Each of a gripper's three jaws carries a finger 6 mm outward; 1,200 a year. X counts from the finger face, negative inward; Z from the sole.

- Channel: 13.975 mm wide, floor at Z 0. A grease hole in it lies at X −8 closed, −14 open.
- Hold-down plates: Z 15.5 to 20, their edges 4.5 mm from the jaw's middle.
- Central cover: underside at Z 20, reaching to X −18.5 when closed.
- Drive: a T-shaped hook, 8 × 2.76 mm, on a 4.2 mm web. It leans 36.9° inward going up; its pulling faces cross Z 0 at X −19. It enters from below.
- Main axis at X −34.5 closed; two neighbouring jaws meet there at 120°.
- Finger: two M4 screws 13 mm apart, 5 mm cross key and 4 mm dowel at Z 10.5.
- Loads: 330 N at Z 40, either way; 250 N upward; 1.9 kN hook pull.
- Dry air, greased.

The jaw slides and is pulled on narrow lips, so it needs a hard skin over a tough core: 16MnCr5, milled from flat bar, case hardened, then ground on the guides, in the T-slot and where the finger locates.

It is 13.915 mm wide, which leaves 0.06 mm of play. Its shoulders at 15.44 mm leave the same under the plates. The neck is 8 mm, 0.5 mm clear of each plate edge.

The T-slot is 2.8 mm thick and 8.2 mm wide, with a 4.6 mm throat. The hook bears on 1.7 mm of lip at each side. A chamfered mouth leads the hook in.

The 29.5 mm long jaw ends in a low, pointed tail, which runs under the cover and passes the other jaws during assembly. A 6 mm groove in the sole stays over the grease hole, and drilled holes and flank grooves lead on to the hook and both shoulders.

The model, in CadQuery:

```python
"""Jaw."""

from math import atan, atan2, cos, degrees, hypot, radians, sin, tan
import cadquery as cq


class Drilling:
    def __init__(self, drill, depth, size=0, reach=0, mouth=0, point=118):
        self.drill, self.depth = drill, depth
        self.size, self.reach = size, reach
        self.mouth, self.point = mouth, point


PITCH, TAP_MOUTH = {3: 0.5, 4: 0.7, 5: 0.8}, {3: 3.4, 4: 4.6, 5: 5.4}
TAP_LEAD, CHIP_ROOM = 3, 2  # in pitches: the tap's tip goes past the full thread, and the drill past the tap


def blind_thread(size, full):
    """A blind tapped hole whose thread is fully cut to the given depth."""
    pitch = PITCH[size]
    reach = full + TAP_LEAD * pitch
    return Drilling(round(size - pitch, 1), round(reach + CHIP_ROOM * pitch, 2), size, round(reach, 2), TAP_MOUTH[size])


ANODISE = 0.025
JAW_PLAY = 0.06
JAW_STROKE, PISTON_STROKE = 6, 8
RAMP = degrees(atan(JAW_STROKE / PISTON_STROKE))  # slant of the hooks from the main axis
BODY_H = 51.5
CHANNEL_W = 14
CHANNEL_Z = 36
LEAD = 0.4
GREASE_RISER_R = 26.5
JAW_FACE, JAW_H, NECK_W = 34.5, 24.5, 8
JAW_W, SHOULDER_H = CHANNEL_W - ANODISE - JAW_PLAY, BODY_H - CHANNEL_Z - JAW_PLAY
JAW_CHAMFER, SOLE_CHAMFER = 0.6, 1
KEY_W, KEY_DEPTH, KEY_Z, FINGER_PITCH = 5, 2.5, 10.5, 13  # cross slot for the finger's key
FINGER_THREAD, FINGER_DOWEL = blind_thread(4, 5), Drilling(3.8, 6, 4, 5)
JAW_L, HEAD_L, RAMP_TOP = 29.5, 17.5, 3.5
TAIL_W, TAIL_ANGLE = 6, 60  # the pointed tail passes the other jaws as the jaw is lowered onto its hook
LIP_T, SLOT_T, THROAT_W, SLOT_W = 6.3, 2.8, 4.6, 8.2  # T-slot, measured square to the ramp
MOUTH_L, MOUTH_DEPTH = SLOT_T / cos(radians(RAMP)), 0.75  # the T-slot's chamfered mouth in the sole
MOUTH_X = RAMP_TOP * tan(radians(RAMP)) + LIP_T / cos(radians(RAMP)) + MOUTH_L / 2 - JAW_L
GREASE_W, SOLE_GROOVE_DEPTH, FLANK_GROOVE_DEPTH = 2.4, 0.8, 1.2
SOLE_GROOVE_X = GREASE_RISER_R - JAW_FACE - JAW_STROKE / 2
GREASE_D, GREASE_X, GREASE_Z = 2, -12.5, 9  # where the holes from the sole, to the flanks and to the T-slot meet
GREASE_OUTLETS = [(x, SHOULDER_H + 0.5) for x in (-10, -22)]  # where the flanks' grooves come out under the guide plates
PLATE_T = 4.5
PLATE_TOP = BODY_H + PLATE_T
HEAD_Z, TAIL_H = PLATE_TOP - CHANNEL_Z + 0.25, PLATE_TOP - CHANNEL_Z - 0.3  # the jaw's head clears the plates, its tail the cover


def turned(point, angle):
    """A point of the XY plane, turned about the Z axis, which lies in the finger face."""
    x, y = point
    c, s = cos(radians(angle)), sin(radians(angle))
    return x * c - y * s, x * s + y * c


def ramp_plane(x, z):
    """Square to the ramp: X points from the jaw's slanted face into the jaw, Z up the ramp."""
    c, s = cos(radians(RAMP)), sin(radians(RAMP))
    return cq.Plane(origin=(x, 0, z), xDir=(c, 0, s), normal=(-s, 0, c))


JAW_RAMP = ramp_plane(-JAW_L, RAMP_TOP)
HOOK_WAY = JAW_RAMP.toLocalCoords(cq.Vector(GREASE_X, 0, GREASE_Z))  # end of the grease hole that is drilled through the T-slot's throat


def tip_length(hole):
    return hole.drill / 2 / tan(radians(hole.point / 2))


def drilled(hole, origin, outward):
    """The material that a Drilling removes, from a face at origin whose normal is outward."""
    r = (hole.size or hole.drill) / 2
    mouth = max(hole.mouth / 2, r)
    points = [(0, 0.1), (mouth + 0.1, 0.1) if mouth > r else (r, 0.1), (r, r - mouth)]
    if hole.size:
        points += [(r, -hole.reach), (hole.drill / 2, -hole.reach)]
    points += [(hole.drill / 2, -hole.depth), (0, -hole.depth - tip_length(hole))]
    tool = cq.Workplane("XZ").polyline(points).close().revolve(360, (0, 0), (0, 1))
    return tool.val().moved(cq.Plane(origin=origin, normal=outward).location)


def jaw_section():
    """Half of the jaw's section (y, z), from the sole up, with its chamfered corners."""
    w, n, c = JAW_W / 2, NECK_W / 2, JAW_CHAMFER
    return [(w - SOLE_CHAMFER, 0), (w, SOLE_CHAMFER), (w, SHOULDER_H - c), (w - c, SHOULDER_H), (n, SHOULDER_H),
            (n, HEAD_Z), (w - c, HEAD_Z), (w, HEAD_Z + c), (w, JAW_H - c), (w - c, JAW_H)]


def both_sides(half):
    """A closed outline's points, from those of its half on the positive side of the first axis."""
    return half + [(-x, y) for x, y in reversed(half)]


jaw = (
    cq.Workplane("YZ")
    .polyline(both_sides(jaw_section()))
    .close()
    .extrude(-JAW_L)
    .faces(">X")
    .edges()
    .chamfer(JAW_CHAMFER)
)

# The tail runs under the centre cover, and its corners are cut off
jaw = jaw.cut(
    cq.Workplane(origin=(-HEAD_L - JAW_L / 2, 0, TAIL_H)).box(JAW_L, CHANNEL_W, JAW_H, centered=(True, True, False))
)
x, y = turned((TAIL_W, 0), TAIL_ANGLE)
corner = (
    cq.Workplane()
    .polyline([(-JAW_L, TAIL_W / 2), (x - JAW_L, TAIL_W / 2 + y), (-JAW_L, TAIL_W / 2 + y)])
    .close()
    .extrude(JAW_H)
)
jaw = jaw.cut(corner).cut(corner.mirror("XZ"))

# Slanted face and T-slot for the wedge's hook, with a lead-in round its mouth in the sole
hook_section = [(CHANNEL_W / 2, -JAW_L), (CHANNEL_W / 2, 0), (THROAT_W / 2, 0), (THROAT_W / 2, LIP_T),
                (SLOT_W / 2, LIP_T), (SLOT_W / 2, LIP_T + SLOT_T)]
jaw = jaw.cut(
    cq.Workplane(JAW_RAMP)
    .polyline([(x, y) for y, x in both_sides(hook_section)])
    .close()
    .extrude(JAW_L, both=True)
)
mouth_sections = [
    cq.Sketch()
    .rect(MOUTH_L + 2 * (LEAD - z), SLOT_W + 2 * (LEAD - z))
    .vertices()
    .fillet(2 * LEAD - z)
    .moved(cq.Location(cq.Vector(0, 0, z)))
    for z in (0, MOUTH_DEPTH)
]
jaw = jaw.cut(cq.Workplane(origin=(MOUTH_X, 0, 0)).placeSketch(*mouth_sections).loft(ruled=True))

# Grease: from the sole's groove up into the jaw, on to the hook, and out along both flanks to the shoulders
jaw = jaw.cut(
    cq.Workplane(origin=(SOLE_GROOVE_X, 0, 0)).slot2D(JAW_STROKE, GREASE_W).extrude(SOLE_GROOVE_DEPTH)
)
for origin, outward, depth in (
    ((GREASE_X, 0, 0), (0, 0, -1), GREASE_Z),
    ((GREASE_X, -JAW_W / 2, GREASE_Z), (0, -1, 0), JAW_W),
    (JAW_RAMP.toWorldCoords((0, 0, HOOK_WAY.z)), JAW_RAMP.xDir * -1, HOOK_WAY.x - GREASE_D / 4),
):
    jaw = jaw.cut(drilled(Drilling(GREASE_D, depth), origin, outward))
for x, z in GREASE_OUTLETS:
    dx, dz = x - GREASE_X, z - GREASE_Z
    groove = (
        cq.Workplane("XZ", origin=(0, -JAW_W / 2, 0))
        .center(GREASE_X + dx / 2, GREASE_Z + dz / 2)
        .slot2D(hypot(dx, dz) + GREASE_W, GREASE_W, degrees(atan2(dz, dx)))
        .extrude(-FLANK_GROOVE_DEPTH)
    )
    jaw = jaw.cut(groove).cut(groove.mirror("XZ"))

# Finger face: two M4 threads; a 5 H7 cross slot and a 4 H7 dowel hole, both ground after hardening
jaw = jaw.cut(cq.Workplane(origin=(0, 0, KEY_Z)).box(2 * KEY_DEPTH, CHANNEL_W, KEY_W))
for z in (KEY_Z - FINGER_PITCH / 2, KEY_Z + FINGER_PITCH / 2):
    jaw = jaw.cut(drilled(FINGER_THREAD, (0, 0, z), (1, 0, 0)))
jaw = jaw.cut(drilled(FINGER_DOWEL, (-KEY_DEPTH, 0, KEY_Z), (1, 0, 0)))

result = jaw
```
